The back of a servo drive's electronics housing is open for assembly, and this cover closes it. Datum: housing rear face, underside and centreline.

- Housing: 57.2 mm wide; a lid overhangs the cover's top edge at 86.2 mm up.
- M3 × 10 pan-head screws at ±24.8 mm, 3.8 and 57.6 mm up.
- Sponge gasket, 3.2 mm wide, working at 1.4 mm thick and pressing with 0.06 MPa. It must run inside the screws.
- An inner panel ends 8.2 mm ahead of the joint with its underside 58.0 mm up. Its free corner, 8 mm left of centre seen from behind, needs support from below.
- No more than 8.3 mm of room behind the joint.
- IP54; it's the visible end of the product and has to conduct to the housing.
- 10,000 a year.

Zinc is die-cast to size here, with the four screw holes cored, so the cover needs no machining at all. Passivation leaves it conductive.

The outside is domed to R270, with its crown 8.3 mm behind the joint. The hollow follows the same curve under a 2.2 mm skin, which stiffens the cover without ribs. The height is 86.1 mm, just under the lid.

A 1 mm rim and solid pads round the screws stand 1.4 mm above the gasket's bed. They meet the housing metal to metal, which sets the squeeze and makes the earth contact. The upper screws leave 28.5 mm of cover free above them; the gasket pushes there with only 3.2 × 0.06 = 0.19 N/mm. Recesses give the screw heads flat seats in the dome.

A lug, 7 mm wide and 3 mm thick at its root, reaches 11.5 mm into the housing and ends under the panel's corner, about 0.1 mm below it.

CAD program (FreeCAD, mm):

```python
"""Rear cover, lying on its joint face: seen from behind, x runs right from the centreline and y up from the underside; z runs rearward from the joint."""

import FreeCAD as App
import Part
from FreeCAD import Vector
from math import asin, copysign, cos, degrees, radians, sin, sqrt, tan

WIDTH, HEIGHT, LENGTH = 57.2, 92.2, 145.3
DRAFT, CORE_DRAFT = 1, 3
CLEAR = {2: 2.4, 2.5: 2.7, 3: 3.4, 4: 4.3}
LEAD_IN = 0.4
LAMINATION_T, LAMINATIONS = 0.5, 37  # the motor's laminated stack, whose length helps to set the housing's place
STACK = LAMINATION_T * LAMINATIONS
STATOR_AT = 19
SHIELD_AT, SHIELD_L = STATOR_AT + STACK, 21
ENCODER_AT, ENCODER_L = SHIELD_AT + SHIELD_L, 23.5
BARRIER_AT, BARRIER_L = ENCODER_AT + ENCODER_L, 9
GASKET_GAP = 0.8
HOUSING_AT = BARRIER_AT + BARRIER_L + GASKET_GAP
HOUSING_L = 45.2
LID_T = 6
HOUSING_H = HEIGHT - LID_T
BOX_FLOOR = 61
BOTTOM_R = 1.5
COVER_SCREW_X = 24.8
COVER_SCREW_ZS = (3.8, 57.6)
COVER_HOLES = [(x, z) for z in COVER_SCREW_ZS for x in (-COVER_SCREW_X, COVER_SCREW_X)]
RIM, GASKET_W, GASKET_PLAY, SCREW_PAD_R, SCREW_SEAL_R = 1, 3.2, 0.15, 2.4, 5.2
SPONGE_GAP = 1.4
SKIN = 2.2
HEAD_RECESS_R = 3.3
COVER_SEAT = 3
EDGE_R = 1
DOME_R, DOME_H = 270, LENGTH - HOUSING_AT - HOUSING_L
COVER_H = HOUSING_H - 0.1
TRAY_DEPTH = 3
LUG_X, LUG_W, LUG_T, LUG_REACH = 8, 7, 3, 11.5


def slope(length, angle=DRAFT):
    return length * tan(radians(angle))


def outline(arcs, z, inset=0):
    """A closed wire at height z through arcs (x, y, radius, from, to), joined by lines.

    The angles are those of the outward normal; a hollow arc has a negative radius.
    """
    runs = []
    for x, y, radius, a0, a1 in arcs:
        r = radius - inset
        angles = [radians(a) for a in (a0, (a0 + a1) / 2, a1)]
        runs.append([Vector(x + r * cos(a), y + r * sin(a), z) for a in angles])
    edges = []
    for run, following in zip(runs, runs[1:] + runs[:1]):
        edges.append(Part.Arc(*run).toShape())
        if run[2].distanceToPoint(following[0]) > 1e-6:
            edges.append(Part.LineSegment(run[2], following[0]).toShape())
    return Part.Wire(edges)


def drafted(arcs, start, end, angle=DRAFT):
    """The outline at height start, narrowing toward height end."""
    inset = slope(abs(end - start), angle)
    return Part.makeLoft([outline(arcs, start), outline(arcs, end, inset)], True, True)


def pin(d, start, end, angle=CORE_DRAFT):
    """A round boss or core, d across at height start, narrowing toward height end."""
    length = end - start
    return Part.makeCone(d / 2, d / 2 - slope(length, angle), length, Vector(0, 0, start))


def patch(x0, y0, x1, y1, radius):
    """A rectangle from corner to corner."""
    x0, x1 = sorted((x0, x1))
    left, right = x0 + radius, x1 - radius
    low, high = y0 + radius, y1 - radius
    return [
        (right, low, radius, -90, 0),
        (right, high, radius, 0, 90),
        (left, high, radius, 90, 180),
        (left, low, radius, 180, 270),
    ]


def corner_notches(holes, radius, low):
    """A notch round each screw, open to the side, and to the end too where the screw stands at y = low."""
    return [patch(x - copysign(radius, x), y - radius - 10 * (y == low), x + copysign(10, x), y + radius, radius - 0.1) for x, y in holes]


def sealed_opening():
    """The inner edge of the cover's gasket, which passes inside the screws."""
    inset = RIM + GASKET_PLAY + GASKET_W
    corner_r = 1
    x = WIDTH / 2 - inset - corner_r
    low, high = COVER_SCREW_ZS
    # the lower screws stand as far from the underside as from the side
    across = COVER_SCREW_X - x
    along = sqrt((SCREW_SEAL_R + corner_r) ** 2 - across ** 2)
    tilt = degrees(asin(across / (SCREW_SEAL_R + corner_r)))
    steep = 90 - tilt
    right = [
        (COVER_SCREW_X - along, inset + corner_r, corner_r, -90, -tilt),
        (COVER_SCREW_X, low, -SCREW_SEAL_R, -tilt, -steep),
        (x, low + along, corner_r, -steep, 0),
        (x, high - along, corner_r, 0, steep),
        (COVER_SCREW_X, high, -SCREW_SEAL_R, steep, -steep),
        (x, high + along, corner_r, -steep, 0),
        (x, COVER_H - inset - corner_r, corner_r, 0, 90),
    ]
    left = [(-cx, cy, r, 180 - a1, 180 - a0) for cx, cy, r, a0, a1 in reversed(right)]
    return right + left


def gasket_bed(depth, angle):
    """What lies inside the cover's rim and the solid pads under its screws."""
    bed = drafted(patch(RIM - WIDTH / 2, RIM, WIDTH / 2 - RIM, COVER_H - RIM, 2), 0, depth, angle)
    pads = [drafted(notch, 0, depth, -angle) for notch in corner_notches(COVER_HOLES, SCREW_PAD_R, COVER_SCREW_ZS[0])]
    for pad in pads:
        bed = bed.cut(pad)
    return bed


def dome(crown):
    """The rear cover's sphere, with its top at height crown."""
    sphere = Part.makeSphere(DOME_R)
    # the poles and the seam lie clear of the crown
    sphere.rotate(Vector(0, 0, 0), Vector(1, 0, 0), 90)
    sphere.translate(Vector(0, COVER_H / 2, crown - DOME_R))
    return sphere


def dome_rim(shape):
    return [f for f in shape.Faces if isinstance(f.Surface, Part.Sphere)][0].Edges


hollow = drafted(sealed_opening(), SPONGE_GAP, DOME_H, CORE_DRAFT)
hollow = hollow.common(dome(DOME_H - SKIN))
hollow = hollow.makeFillet(0.5, dome_rim(hollow))

part = drafted(patch(-WIDTH / 2, 0, WIDTH / 2, COVER_H, BOTTOM_R), 0, DOME_H + 1, 1.2)
part = part.common(dome(DOME_H))
part = part.makeFillet(EDGE_R, dome_rim(part))
for notch in corner_notches(COVER_HOLES, HEAD_RECESS_R + 0.2, COVER_SCREW_ZS[0]):
    part = part.cut(drafted(notch, DOME_H, COVER_SEAT, CORE_DRAFT))
part = part.cut(gasket_bed(SPONGE_GAP, 5))
part = part.cut(hollow)

# a lug reaches under the inner panel's free corner
top = BOX_FLOOR - TRAY_DEPTH + 0.15
lug = drafted(patch(-LUG_X - LUG_W / 2, top - LUG_T, -LUG_X + LUG_W / 2, top, 1), DOME_H - SKIN, -LUG_REACH)
part = part.fuse(lug).removeSplitter()
part = part.makeChamfer(LEAD_IN, [e for e in part.Edges if e.CenterOfMass.z < -LUG_REACH + 0.01])

for x, y in COVER_HOLES:
    part = part.cut(pin(CLEAR[3], 0, COVER_SEAT, -2).translated(Vector(x, y, 0)))

result = part
Part.show(result)
```
